This plate closes the underside of a window operator's gearbox and carries it on the sill. Datum: sill face, middle of the frame face; x along the sill, y outdoors, h up.
- Eight #8 flat-head screws from above: x ±22.7, ±39, ±55.3 at y 24.5; x ±55.3 at y 11.3.
- Sill wall: y 1.5 to 11, 1.2 high.
- Housing rim around the indoor part: opening 132.5 wide at y 0, front at y −32.9.
- Housing posts at x ±54.3, y −9.5: shoulders at h 6.2, 7 mm stems, 12.4 mm heads 1.5 high, clear of the sill.
- Pivot flange, 22 mm, pressed in at x 17.1, y −8; end at h 4.
- Worm axis through x 40.5, y −8, h 13, falling 30° outdoors. Its 10 mm bush ends 12 mm past that point and pushes with 1,800 N; the thread before it has radius 8.5.
- A 3 mm arm turns about the pivot at h 7.6 to 10.6, its rivet head down to h 6.8; this plate stops it at both ends of its swing.
- Serves both hands, mirrored in x.
- Condensation, rain. 200,000 a year.

Seats, recesses and screw bosses all face up or down, so this is a zinc die casting with a plain two-part die, tumbled and painted. The plate is 6.2 mm thick. I core it 3.5 mm deep from the sill side between 11.2 mm screw bosses, and 2.9 mm from the inner face indoors, which brings most walls near 3 mm.

The worm's bush needs more depth than the plate has, so a block stands 4 mm proud of the inner face. In it is a half-round channel of 5.05 mm radius, open toward the housing and with drafted sides, so there is no undercut. Its end wall takes the 1,800 N. Serving both hands means a second block and a second pivot recess, mirrored. The two blocks reach h 10.2, into the arm's path, and their corners are its stops.

The post heads sit in recesses 2 mm deep, 0.5 mm clear of the sill. A slot 1.5 mm deep passes over the sill's wall. Screw holes are 4.6 mm, with 82° countersinks in the inner face.

The model, in CadQuery:

```python
"""Base, drawn upside down: the sill face lies on top at z = 33.6, so h = 33.6 - z."""

from math import asin, cos, degrees, radians, sin, tan
import cadquery as cq

DRAFT = 1.5
PRESS = 0.04  # the pivot flange's diameter over that of its recess
MODULE = 1.5
SUN_TEETH = 20
WORM_D, SLOPE = 14.0, 30
WORM_X, SUN_Y = 40.5, -8.0
LEAD_ANGLE = degrees(asin(MODULE / WORM_D))
HELIX = SLOPE - LEAD_ANGLE
SUN_R = MODULE * SUN_TEETH / 2 / cos(radians(HELIX))
SUN_X = WORM_X - WORM_D / 2 - SUN_R
MID = 20.6  # middle of the sun gear
FACE, SILL = MID + 6.8, MID + 13  # the base's inner and outer face
THREAD_L = 11.0
SHOULDER = -11.5
CUP_D = 10.0
CUP_END = 12.0
CUP_PLAY = 0.05
CREST_R = WORM_D / 2 + MODULE
WORM_ROOM = CREST_R + 0.5
WORM_AXIS = cq.Plane(origin=(WORM_X, SUN_Y, MID), xDir=(1, 0, 0), normal=(0, cos(radians(SLOPE)), sin(radians(SLOPE))))
HALF_W, DEPTH = 67.8, 34.5
SIDE, CORNER, CORNER_R = (65.4, -13.5), (60.0, -29.3), 14.0
RIM = 1.4
SEAM = 0.35
BEVEL_Y, BEVEL = (-29.7, -20.0), 16
LAND = SILL - (BEVEL_Y[1] - BEVEL_Y[0]) * tan(radians(BEVEL))
FLANGE_X, FLANGE_Y, FLANGE_TAPER, FLANGE_R = 64.2, 30.6, 0.8, 7.5
SCREW_D, SINK_D, SINK_ANGLE, BOSS_D = 4.6, 8.6, 82, 11.2  # #8 flat-head screws
SINK_H = (SINK_D - SCREW_D) / 2 / tan(radians(SINK_ANGLE / 2))
ROW_X, ROW_Y = (22.7, 39.0, 55.3), (24.5, 11.3)
SCREWS = [(s * x, ROW_Y[0]) for s in (-1, 1) for x in ROW_X] + [(s * ROW_X[-1], ROW_Y[1]) for s in (-1, 1)]
SLOT_Y, SLOT_H = (0.3, 12.0), 1.5
FIELD_X, FIELD_Y, FIELD_H = 54.2, (14.2, 28.6), 3.5
TRAY_X, TRAY_Y, TRAY_H, RIB = 46.5, (-25.0, -6.0), 2.9, 2.5  # the hollow in the inner face
POCKET_W, POCKET_Y, POCKET_H, POCKET_RAMP = 9.0, (4.0, 12.8), 4.2, 45
SEAT_X, SEAT_W, SEAT_Y, SEAT_H = WORM_X + 0.5, 16.0, (-5.0, 7.0), 4.0  # thicker on the side that the worm is pushed to
POSTS = [(-54.3, -9.5), (54.3, -9.5)]
RECESS_D = 14.5
RECESS_H = 2.0
STEM_HOLE = 7.45
FLANGE_D = 22.0
BEARING_TOP = FACE + 2.2


def patch(x, width, ys, r=0):
    """A rectangle with round corners about x, between two values of y."""
    face = cq.Sketch().push([(x, (ys[0] + ys[1]) / 2)]).rect(width, ys[1] - ys[0]).reset()
    return face.vertices().fillet(r).reset() if r else face


def disc(d, at=(0, 0)):
    return cq.Sketch().push([at]).circle(d / 2).reset()


def drafted(face, z0, z1, angle=DRAFT, r=0):
    """The face laid at z0 and drawn to z1, narrowing as it goes; r rounds the edge at z1."""
    prism = cq.Workplane("XY", origin=(0, 0, z0)).placeSketch(face).extrude(z1 - z0, taper=angle)
    return prism.faces(">Z" if z1 > z0 else "<Z").edges().fillet(r) if r else prism


def across(corners):
    """A prism along x through corners (y, z)."""
    return cq.Workplane("YZ").polyline(corners).close().extrude(100, both=True)


def plan(inset):
    """The housing's outline at its rim, moved in by inset; it runs on behind the frame face."""
    rim = (
        cq.Workplane("XY")
        .moveTo(-CORNER[0], CORNER[1])
        .threePointArc((0, -DEPTH), CORNER)
        .threePointArc(SIDE, (HALF_W, 0))
        .lineTo(HALF_W, 10)
        .lineTo(-HALF_W, 10)
        .lineTo(-HALF_W, 0)
        .threePointArc((-SIDE[0], SIDE[1]), (-CORNER[0], CORNER[1]))
        .close()
    )
    return rim.val().fillet2D(CORNER_R, rim.vertices("<Y").vals()).offset2D(-inset, "intersection")[0]


def trough(r, start, end, reach=16):
    """A channel along the worm's axis with its round side up, and drafted walls."""
    x, y, flare = r * cos(radians(DRAFT)), -r * sin(radians(DRAFT)), reach * tan(radians(DRAFT))
    return (
        cq.Workplane(WORM_AXIS)
        .workplane(offset=start)
        .moveTo(-x, y)
        .threePointArc((0, -r), (x, y))
        .lineTo(x + flare, y + reach)
        .lineTo(-x - flare, y + reach)
        .close()
        .extrude(end - start)
    )


# One base serves both hands, so it has two worm seats and two bearing recesses
inset = RIM + SEAM + (SILL - FACE) * tan(radians(DRAFT))
front = cq.Sketch().face(plan(inset)).push([(0, 20)]).rect(200, 40, mode="s").reset()

# The flange's sides run on a little way into the front part
x, root_x, root_y = FLANGE_X - FLANGE_TAPER, FLANGE_X + FLANGE_TAPER / 8, -FLANGE_Y / 8
flange = (
    cq.Sketch()
    .polygon([(root_x, root_y), (x, FLANGE_Y), (-x, FLANGE_Y), (-root_x, root_y), (root_x, root_y)])
    .vertices(">Y")
    .fillet(FLANGE_R)
    .reset()
)
field = (
    patch(0, 2 * FIELD_X, FIELD_Y)
    .push(SCREWS)
    .circle(BOSS_D / 2, mode="s")
    .clean()
    .reset()
    .vertices()
    .fillet(0.85)
    .reset()
)
tray = (
    patch(0, 2 * TRAY_X, TRAY_Y)
    .push([(s * SUN_X, SUN_Y) for s in (-1, 1)])
    .circle(FLANGE_D / 2 + RIB, mode="s")
    .push(POSTS)
    .circle(RECESS_D / 2 + RIB, mode="s")
    .clean()
    .reset()
    .vertices()
    .fillet(1.2)
    .reset()
)
seat = trough(WORM_ROOM, SHOULDER, THREAD_L / 2 + 1.5).union(trough(CUP_D / 2 + CUP_PLAY, 0, CUP_END))

ramp_y, ramp_z, ramp = POCKET_Y[0] + 1, SILL - SLOT_H, tan(radians(POCKET_RAMP))
pocket = drafted(patch(0, POCKET_W, POCKET_Y, 1.5), SILL, SILL - POCKET_H, 8, 0.6).cut(
    across([(ramp_y - 2, ramp_z + 2 * ramp), (ramp_y + 8, ramp_z - 8 * ramp), (ramp_y - 2, ramp_z - 8 * ramp)])
)

base = drafted(front, FACE, SILL).union(drafted(flange, FACE, SILL))
base = base.cut(
    across([(BEVEL_Y[1], SILL), (BEVEL_Y[0], LAND), (-60, LAND), (-60, SILL + 1), (BEVEL_Y[1], SILL + 1)])
)
# The front edge is rounded
base = (
    base.edges("not %LINE")
    .filter(lambda e: e.Center().z > LAND - 0.1 and e.Center().y < BEVEL_Y[1])
    .fillet(0.8)
)
base = base.cut(drafted(field, SILL, SILL - FIELD_H, 6, 0.4)).cut(drafted(tray, FACE, FACE + TRAY_H, 3, 0.6))

# Slot for the sill's raised wall
slot = across([(SLOT_Y[0], SILL), (SLOT_Y[0] + 0.8, SILL - SLOT_H), (SLOT_Y[1] - 0.8, SILL - SLOT_H), (SLOT_Y[1], SILL)])
base = base.cut(slot.edges("|X").edges("<Z").fillet(0.8))

# Seat and stop for the worm's tip bush, the ramped pocket behind them, and the bearing's recess
for s in (-1, 1):
    base = (
        base.union(drafted(patch(s * SEAT_X, SEAT_W, SEAT_Y, 2), FACE, FACE - SEAT_H, 3, 0.5))
        .cut(seat.translate(((s - 1) * WORM_X, 0, 0)))
        .cut(pocket.translate((s * WORM_X, 0, 0)))
        .cut(drafted(disc(FLANGE_D - PRESS, (s * SUN_X, SUN_Y)), FACE, BEARING_TOP + 0.3, 0.5, 0.3))
    )
for at in POSTS:
    base = base.cut(drafted(disc(RECESS_D, at), SILL, SILL - RECESS_H, 10, 0.5))
    base = base.cut(drafted(disc(STEM_HOLE, at), FACE, SILL))

screw = (
    cq.Workplane("XZ")
    .polyline([(0, FACE), (SINK_D / 2, FACE), (SCREW_D / 2, FACE + SINK_H), (SCREW_D / 2 + 0.1, SILL), (0, SILL)])
    .close()
    .revolve(360, (0, 0, 0), (0, 1, 0))
)
for at in SCREWS:
    base = base.cut(screw.translate((at[0], at[1], 0)))

result = base
```
